- Strut between a sliding crosshead and the heel of a gripper jaw; nearly in line with its load when the jaw is shut, so any lost length costs grip.
- Datum: the crosshead pin.
- Pins: hardened Ø3 rollers at both ends. Under thrust with the jaw shut, their centres must stand 8.5 mm apart.
- Forks: 6 mm wide at both ends. The fork's root is 3.2 mm from the pin in the crosshead and 2.9 mm in the jaw. The crosshead's root ends 3.1 mm below the pin's centre.
- Motion: about 96° of swing on the crosshead pin each stroke. With the jaw wide open the strut hangs down, leaning 6.8° toward the crosshead's fork root.
- Load: up to 1,260 N thrust when shut, far less pull when opening.
- Grease, with some chips and coolant mist.
- 1,200 a year, two in each gripper.

The strut is so short that wear in the eyes matters more than strength. 1,260 N on 3 × 5.8 mm is 72 MPa, swinging at every stroke. I use 100Cr6, milled and hardened right through, with both eyes ground afterwards.

The eyes need play to turn, so they are 3.04. With eyes 8.5 apart, the thrust would push both pins inward and the strut would act 0.04 short. I set the eyes 8.54 apart instead. Loaded, the pins then stand exactly 8.5 apart.

The outline is a plain slot shape with 2.6 mm end radii. That clears the jaw's fork root by 0.3, and the lower edge of the crosshead's by 0.2 when the jaw is wide open. It leaves just over 1 mm of metal round each eye. The thickness of 5.8 fills the forks but for 0.2. Both ends are alike, so it cannot be fitted the wrong way round.

CAD program (CadQuery, mm):

```python
"""Toggle link. Origin: its pin in the crosshead."""

import cadquery as cq

LEAD = 0.2                          # chamfer at the mouth

ROLLER_D = 3
LINK_L, LINK_R, FORK_W = 8.5, 2.6, 6
LINK_PLAY = 0.04                    # in each eye; the eyes stand so much further apart than the pins, so the link pushes without lost motion

LINK_T = FORK_W - 0.2
LINK_EYE = ROLLER_D + LINK_PLAY
LINK_EYES = [(-LINK_PLAY / 2, 0), (LINK_L + LINK_PLAY / 2, 0)]

link = (
    cq.Workplane("XZ")
    .center(LINK_L / 2, 0)
    .slot2D(LINK_L + 2 * LINK_R, 2 * LINK_R)
    .extrude(LINK_T / 2, both=True)
    .faces("<Y")
    .workplane(origin=(0, 0, 0))
    .pushPoints(LINK_EYES)
    .cskHole(LINK_EYE, LINK_EYE + 2 * LEAD, 90)
)

result = link
```
